A soft boot hangs on a steel footplate and must lift off for washing. This piece, on the back of the boot's sole, holds the boot to the plate at the toe end.
- Footplate: 250 × 104 mm with fully round ends, 3 mm thick, standing upright with the toes up.
- Between sole and plate lies 2 mm of hook-and-loop tape.
- This piece is sewn to the sole's back, a 2 mm cloth sheet of 264 × 118 mm with fully round ends, centred on the plate.
- The plate's bracket crosses behind it; the bracket's upper edge is 62 mm below the plate's middle.
- Foot and boot pull down with about 20 N.
- It goes on and off by hand, again and again, and is washed with the boot.
- 300 machines a year, one on each.

The boot only has to hang, so a pocket that slips over the plate's toe end does the job without a fastener. It is the vinyl-faced cloth that the parts list calls leather, 1 mm thick, stretched over a form of the plate and trimmed straight across.

Inside it is 5.2 mm deep: 3 mm of plate, 2 mm of tape and 0.2 mm of play. In plan it leaves 3 mm round the plate, enough to slide on over the round end without catching. The outer edge is rounded at 2 mm.

The pocket reaches from the toe end to 30 mm below the plate's middle, 159 mm, or 162 mm with the margin for its seam. That is a long grip against tipping, and its mouth still stays 32 mm above the bracket.

The wall alone would meet the sole with only its 1 mm cut edge, which leaves nothing to stitch through. So a margin 3 mm wide turns outward along that edge, from one side of the mouth round the toe end to the other. The margin ends flush with the sole's edge, at 118 mm across, and is stitched along its middle.

The part in FreeCAD (millimetres):

```python
"""Toe pocket. Slips over the footplate.

Drawn lying flat: x = 0 is the plate's middle, and X points to the toes; z = 0 lies on the sole's back, and Z points away from the sole.
"""

import math

import FreeCAD as App
import Part
from FreeCAD import Vector

PLATE = 3
SOLE_LENGTH, SOLE_W = 264, 118
FOOTPLATE_LENGTH, FOOTPLATE_W = 250, 104
TAPE_T = 2
SKIN = 1
PAD_R = 8
POCKET_START = -30
POCKET_PLAY = 0.2


def rounded_rectangle(length, width, radius):
    x, y = length / 2, width / 2
    cx, cy = x - radius, y - radius
    d = radius * math.sqrt(0.5)
    edges = [
        Part.LineSegment(Vector(-cx, -y, 0), Vector(cx, -y, 0)),
        Part.Arc(Vector(cx, -y, 0), Vector(cx + d, -cy - d, 0), Vector(x, -cy, 0)),
        Part.LineSegment(Vector(x, -cy, 0), Vector(x, cy, 0)),
        Part.Arc(Vector(x, cy, 0), Vector(cx + d, cy + d, 0), Vector(cx, y, 0)),
        Part.LineSegment(Vector(cx, y, 0), Vector(-cx, y, 0)),
        Part.Arc(Vector(-cx, y, 0), Vector(-cx - d, cy + d, 0), Vector(-x, cy, 0)),
        Part.LineSegment(Vector(-x, cy, 0), Vector(-x, -cy, 0)),
        Part.Arc(Vector(-x, -cy, 0), Vector(-cx - d, -cy - d, 0), Vector(-cx, -y, 0)),
    ]
    return Part.Face(Part.Wire([e.toShape() for e in edges]))


def slot(length, width):
    r = width / 2
    cx = length / 2 - r
    edges = [
        Part.LineSegment(Vector(-cx, -r, 0), Vector(cx, -r, 0)),
        Part.Arc(Vector(cx, -r, 0), Vector(cx + r, 0, 0), Vector(cx, r, 0)),
        Part.LineSegment(Vector(cx, r, 0), Vector(-cx, r, 0)),
        Part.Arc(Vector(-cx, r, 0), Vector(-cx - r, 0, 0), Vector(-cx, -r, 0)),
    ]
    return Part.Face(Part.Wire([e.toShape() for e in edges]))


def pad_body(size, inset, edge=PAD_R):
    length, width, radius, height = size
    profile = rounded_rectangle(length - 2 * inset, width - 2 * inset, radius - inset)
    body = profile.extrude(Vector(0, 0, height - inset))
    top = [e for e in body.Edges if e.CenterOfMass.z > height - inset - 0.01]
    return body.makeFillet(edge - inset, top)


def pocket_body(inset):
    return pad_body((FOOTPLATE_LENGTH + 8, FOOTPLATE_W + 8, FOOTPLATE_W / 2 + 3.5, TAPE_T + PLATE + SKIN + POCKET_PLAY), inset, 2)


outside, inside = pocket_body(0), pocket_body(SKIN)
seam = slot(SOLE_LENGTH, SOLE_W).extrude(Vector(0, 0, SKIN))  # the seam's margin, flush with the sole's edge
pocket = outside.fuse(seam).removeSplitter().cut(inside)
toe_side = Part.makeBox(SOLE_LENGTH, SOLE_W + 2, 20, Vector(POCKET_START, -SOLE_W / 2 - 1, -1))
pocket = pocket.common(toe_side).removeSplitter()

result = pocket
Part.show(result)
```
